The lower handle of locking pliers is squeezed by hand and carries the locking linkage; 20,000 are needed a year. From its 5 mm rivet in the moving jaw's heel, x runs rearward and y toward the other handle. The heel is 4 mm thick and sweeps 9.1 mm round that rivet. A 4 mm link turns on a 5 mm rivet at (32.5, 12); fully open, its foot must land on this part near (27, 1.8). Locked, the link presses the two rivets together with 2.1 kN. A release lever 8.2 mm wide turns on a 3 mm pin at (100.5, 7.5). Its front end rests on this part at (66, 3.2), and its tail, which widens to 14 mm and lies at y = 1 near x = 165, must be free to drop 10 mm. The grip has to suit a bare, oily hand.

Heel, link and lever all work inside this handle, so it is a channel open toward the other handle, with a round back for the palm. It is blanked and pressed from 2 mm S355MC, the cold-forming strip of this grade, pierced, tumbled and nickel plated. Left square, the cut edges and their burr could cut a bare hand, so the tumbling goes on until they are rounded to at least 0.3 mm.

The front is a fork 4.2 mm wide inside, which gives the 4 mm heel and link 0.1 mm a side. Its floor is cut back to about 9.6 mm from the first rivet, which lets the heel swing with 0.5 mm to spare. The rivet's play, 0.1 mm a side in this part's 5.2 mm holes and as much in the heel's, can use up 0.2 mm of that. A cut at 9.1 mm would leave less than 0.1 mm, which that play could use up. At 2.1 kN the holes bear 2,100 / (2 × 2 × 5) = 105 MPa, low for this steel.

Between x = 38 and 66 the channel widens gradually, so that the walls do not split in pressing, to 12.6 mm outside and 8.6 mm inside, room for the lever. The floor supports the lever's front end, then curves down. The walls are cut down with it, because the tail is wider than the channel; its rounded underside meets their edges only after its 10 mm. The rear end, at x = 170, is cut to an oval.

CAD program (CadQuery, mm):

```python
"""Moving handle."""

import cadquery as cq

PLATE = 4                                  # jaws and link
SHEET = 2                                  # moving handle
REACH = 45                                 # forming tools run out to this y
SIDE_PLAY = 0.1
FORK = PLATE / 2 + SIDE_PLAY + SHEET       # outer half width of the moving handle round heel and link
RIVET_HOLE = 5.2
SMALL_HOLE = 3.2
LINK_PIVOT = (32.5, 12)                    # the link's rivet
LEVER_PIVOT = (100.5, 7.5)
GRIP, GRIP_END, FORK_DEPTH = 6.3, 170, 9    # the floor's cut clears the heel by 0.5
MOVING_BACK = [(-12, -21), (0, -11.8), (11, -6.3), (26, -2), (44, 1), (60, 1.5), (76, 0.2),
               (101, -4.6), (130, -10.4), (156, -13), (174, -13.8)]
MOVING_FLARE = (38, 66)
MOVING_EDGE = [(-10.5, 5.9, 8.2), (38, 22.2, 35), (80, 15.5, 100), (100, 14, 20), (130, -5.2, 70), (168, -9, 8), (173, -16, 0),
               (FORK_DEPTH + 3, -16, 0), (FORK_DEPTH, -3, 1), (-5.5, -10.5, 7.5)]


def outline(rows):
    """The face inside corners (x, y, radius)."""
    sketch = cq.Sketch().polygon([row[:2] for row in rows + rows[:1]])
    for x, y, radius in rows:
        if radius:
            sketch = sketch.vertices(cq.selectors.NearestToPointSelector((x, y, 0))).fillet(radius).reset()
    return sketch


def blend(x, span, start, end):
    """Runs smoothly from start to end as x crosses span."""
    s = min(max((x - span[0]) / (span[1] - span[0]), 0), 1)
    return start + (end - start) * s * s * (3 - 2 * s)


def stations(back, flare, narrow, wide, steps=22):
    """Rows of x, y of the back and outer half width, evenly along a channel."""
    line = cq.Edge.makeSpline([cq.Vector(*p) for p in back])
    return [(p.x, p.y, blend(p.x, flare, narrow, wide)) for p in (line.positionAt(i / steps) for i in range(steps + 1))]


MOVING_ROWS = stations(MOVING_BACK, MOVING_FLARE, FORK, GRIP)


def form(rows, inset=0):
    """The round-backed body of a channel that opens toward +y, inset from its outside: smooth through rows."""
    sections = [
        cq.Workplane("YZ", origin=(x, (back + REACH) / 2, 0))
        .slot2D(REACH - back - 2 * inset, 2 * (half - inset))
        .val()
        for x, back, half in rows
    ]
    return cq.Workplane(obj=cq.Solid.makeLoft(sections))


def make_channel(rows, sheet, edge, end, width):
    """A channel that opens toward +y, trimmed to its edge, with an oval tail of that width at end."""
    side = cq.Workplane("XY", origin=(0, 0, -width)).placeSketch(outline(edge)).extrude(2 * width)
    plan = (
        cq.Workplane("XZ", origin=(0, REACH, 0))
        .moveTo(width - end, -width / 2)
        .lineTo(end - width, -width / 2)
        .ellipseArc(width, width / 2, -90, 0)
        .ellipseArc(width, width / 2, 0, 90)
        .lineTo(width - end, width / 2)
        .close()
        .extrude(2 * REACH)
    )
    hole = (
        cq.Workplane("XY", origin=(0, 0, -width))
        .pushPoints([LEVER_PIVOT])
        .circle(SMALL_HOLE / 2)
        .extrude(2 * width)
    )
    return form(rows).cut(form(rows, sheet)).intersect(side).intersect(plan).cut(hole)


rivet_holes = (
    cq.Workplane("XY", origin=(0, 0, -2 * GRIP))
    .pushPoints([(0, 0), LINK_PIVOT])
    .circle(RIVET_HOLE / 2)
    .extrude(4 * GRIP)
)
# Cut edges are drawn square; tumbling rounds them to at least 0.3
handle = make_channel(MOVING_ROWS, SHEET, MOVING_EDGE, GRIP_END, 2 * GRIP + 2).cut(rivet_holes)

result = handle
```
